A slim damper lies in the 52 mm gap between a rover's side wall and its swinging bogie beam. Its two eyes, each with a 10 mm bore, 20 mm outside and 10 mm wide, run midway across the gap, one carried from the wall and one from the beam. Both surfaces have an M6 thread at the eye's axis, and a 3 mm cap, 24 mm across with a 6.6 mm hole, closes the free side of each eye. The eyes must turn freely through bogie swings of 20° each way; allow 500 N at the eye. Mud and water get in. Eight pins a year, all alike if possible.

Since both eyes sit 26 mm from their own surface, one pin can serve at either end. It is a stepped sleeve with a 6.6 mm bore; a single M6 screw clamps cap and pin down.

The foot is 20 mm across and 20.8 mm long. The journal beyond it is 9.95 mm across and 10.4 mm long, so the clamped cap leaves the 10 mm eye 0.2 mm free on each side. A 2 mm chamfer on the shoulder cuts the rubbing face down.

500 N at 26 mm tips the foot with 13 Nm. On its 9.5 mm seat radius that takes 1.4 kN of screw tension to hold down, which an M6 gives easily.

Stainless 303 suits a bare journal in mud, and it turns cleanly. The pin is drilled, turned and parted off from 20 mm bar.

The model, in CadQuery:

```python
"""Strut pin."""

import cadquery as cq

CLEAR = {2.5: 2.9, 3: 3.4, 4: 4.5, 5: 5.5, 6: 6.6, 8: 9, 10: 11}
PIN_FACE = 52
STRUT_EYE = (10, 20, 10)
STRUT_PLAY = 0.2
STRUT_PIN = (PIN_FACE + STRUT_EYE[2]) / 2 + STRUT_PLAY

(bore, d, _), shoulder = STRUT_EYE, PIN_FACE - STRUT_PIN
inner = cq.selectors.RadiusNthSelector(0)

part = (
    cq.Workplane("XY")
    .circle(d / 2)
    .extrude(shoulder)
    .faces("<Z").edges().chamfer(0.5)
    .faces(">Z").edges().chamfer(2)
)
part = (
    part.union(cq.Workplane("XY").circle((bore - 0.05) / 2).extrude(STRUT_PIN))
    .faces(">Z").edges().chamfer(0.3)
)
part = (
    part.cut(cq.Workplane("XY").circle(CLEAR[6] / 2).extrude(STRUT_PIN))
    .faces("<Z").edges(inner).chamfer(0.3)
    .faces(">Z").edges(inner).chamfer(0.2)
)

result = part
```
